The camera on our toy drone is tilted by hand, from level to 90 degrees down. You are designing the rear half of its head, with whatever it turns on. Datum: the tilt axis, with x along it and z the way the camera looks.

The front half meets yours at z = 1.8. Its outline there is 18 x 11.8 mm with 3.4 mm corners, and it has two 1.4 mm holes, 3 mm deep, at x = ±6.8. It holds the camera itself. A flat cable 5 mm wide leaves rearward, centred on x = -1.2, and needs a free way out at every angle.

On each side stands a support with its inner face at x = ±9.2 and a slot 3.2 mm wide, open upward. At x = ±11.3 each support has a pocket for a rubber ring of 3 mm bore and 1 mm section, which gives the friction. The pockets end at x = ±12.3. Once the head is in, a finger on the body above presses on each ring and keeps the axles down in their slots. A fixed wall stands 6.2 mm behind the axis. It has a notch for the cable, 9 mm wide, centred on x = 0 and open upward from 1 mm below the axis. Loads are a finger's push and crashes. 200,000 a year.

Most of the shape comes from the wall 6.2 mm behind the axis. A square back, 5.9 mm deep and 5.9 mm to each side, would swing its corners at 8.3 mm and hit it. So I make the back a half cylinder about the tilt axis, with a radius of 5.85 mm, which clears the wall at every angle.

The axles are 3 mm stubs moulded on the sides, ending at x = ±12.2. That carries them through the rings at 11.3. Their ends are chamfered so that the rings slip on. One ABS moulding gives both stubs in line, and the mould parts through their middle, so they need no slides.

Walls are 1.2 mm. Two 1.3 mm pins at x = ±6.8 rise 2.4 mm into the front half's holes and align the shells for gluing.

The cable leaves by a window of 6.2 x 5.2 mm in the back. It is set off centre like the cable, with 0.5 mm or more to spare at each edge.

The model, in CadQuery:

```python
"""Camera back."""

from math import radians, tan
import cadquery as cq

WALL = 1.2
DRAFT = 0.6
HEAD_W = 18
HEAD_H = 11.8
HEAD_R = 3.4
HEAD_SEAM = 1.8
STUB_D = 3
STUB_END = 12.2
HEAD_PINS, HEAD_PIN_D = [(-6.8, 0), (6.8, 0)], 1.3


def lean(height, draft=DRAFT):
    return abs(height) * tan(radians(draft))


def head_outline(depth):
    return (
        cq.Sketch()
        .rect(HEAD_W - 2 * depth, HEAD_H - 2 * depth)
        .vertices()
        .fillet(HEAD_R - depth)
    )


def camera_back_form(depth):
    bottom = head_outline(depth + 0.1).moved(cq.Location((0, 0, -HEAD_H / 2 - 1)))
    barrel = (
        cq.Workplane("XY")
        .cylinder(30, HEAD_H / 2 - depth - 0.05)
        .rotate((0, 0, 0), (0, 1, 0), 90)
    )
    rim = cq.Workplane("XY").placeSketch(head_outline(depth)).extrude(HEAD_SEAM + depth)
    return (
        cq.Workplane("XY")
        .placeSketch(head_outline(depth), bottom)
        .loft()
        .intersect(barrel)
        .union(rim)
    )


def make_camera_back():
    """The round back of the camera head, with the stub axles."""
    stubs = (
        cq.Workplane("XY")
        .cylinder(2 * STUB_END, STUB_D / 2)
        .edges("%CIRCLE")
        .chamfer(0.3)
        .rotate((0, 0, 0), (0, 1, 0), 90)
    )
    boss_height = HEAD_SEAM + HEAD_H / 2
    bosses = (
        cq.Workplane("XY", origin=(0, 0, -HEAD_H / 2))
        .pushPoints(HEAD_PINS)
        .circle(2.9 / 2 + lean(boss_height))
        .extrude(boss_height, taper=DRAFT)
        .intersect(camera_back_form(WALL / 2))
    )
    pins = (
        cq.Workplane("XY", origin=(0, 0, HEAD_SEAM))
        .pushPoints(HEAD_PINS)
        .circle(HEAD_PIN_D / 2)
        .extrude(2.4)
    )
    # way for the flat cable
    cable_way = (
        cq.Workplane("XY", origin=(0, 0, -HEAD_H / 2 - 1))
        .moveTo(-1.1, 0)
        .rect(6.2, 5.2)
        .extrude(HEAD_H / 2 + 1 - 2)
    )
    return (
        camera_back_form(0)
        .union(stubs)
        .cut(camera_back_form(WALL))
        .union(bosses)
        .union(pins)
        .faces(">Z")
        .edges()
        .chamfer(0.2)
        .cut(cable_way)
    )


result = make_camera_back()
```
